- Carries a small gear at the right height above a bearing on a crankshaft, and turns with both at 780 r/min.
- Heights are from the bearing cone's end face, which runs from 12 to 14.6 mm diameter. The gear's underside is at 10.5 mm, and its splined bore opens to 12.2 mm.
- Inside: the shaft is 12.006 mm up to height 1.3, then a 9.5 mm neck, then an 11.9 mm spline from height 9.7.
- Outside: a fixed shim and circlip surround it up to height 1.5, with a clear bore of 17.4 mm.
- It carries little more than the gear's weight. A circlip above the gear leaves 0.2 mm of end play.
- Grease; 10,000 a year.

Nothing here is heavily loaded; what counts is a square, repeatable length. Free-cutting steel 11SMnPb30, turned from bar and faced to 10.5 mm, gives that at little cost and needs no hardening.

A 12.1 mm bore slides over the spline and is centred by the shaft at the bottom and by the spline at the top, with the neck bridged between. Chamfers of 0.3 mm at both ends of the bore help it on.

The outside is 14.5 mm, just inside the cone's 14.6 mm end face, so the spacer presses on the cone alone and not on the bearing's cage. It also stays 1.45 mm clear of the fixed circlip. The wall is 1.2 mm, and outside the chamfer a ring 0.9 mm wide is left to carry the gear.

The model, in CadQuery:

```python
"""Gear spacer."""

import cadquery as cq

EDGE = 0.3
BAND_Z1 = 40.5
TAPER_W = 8
WASHER_T = 1
UPPER_CONE_Z = BAND_Z1 + WASHER_T
SHIM_Z = UPPER_CONE_Z + TAPER_W
GEAR_Z = 60
SPACER_D, SPACER_BORE = 14.5, 12.1
SPACER_L = GEAR_Z - SHIM_Z

result = (
    cq.Workplane("XY")
    .circle(SPACER_D / 2)
    .circle(SPACER_BORE / 2)
    .extrude(SPACER_L)
    .edges("%CIRCLE")
    .edges(cq.selectors.RadiusNthSelector(0))
    .chamfer(EDGE)
)
```
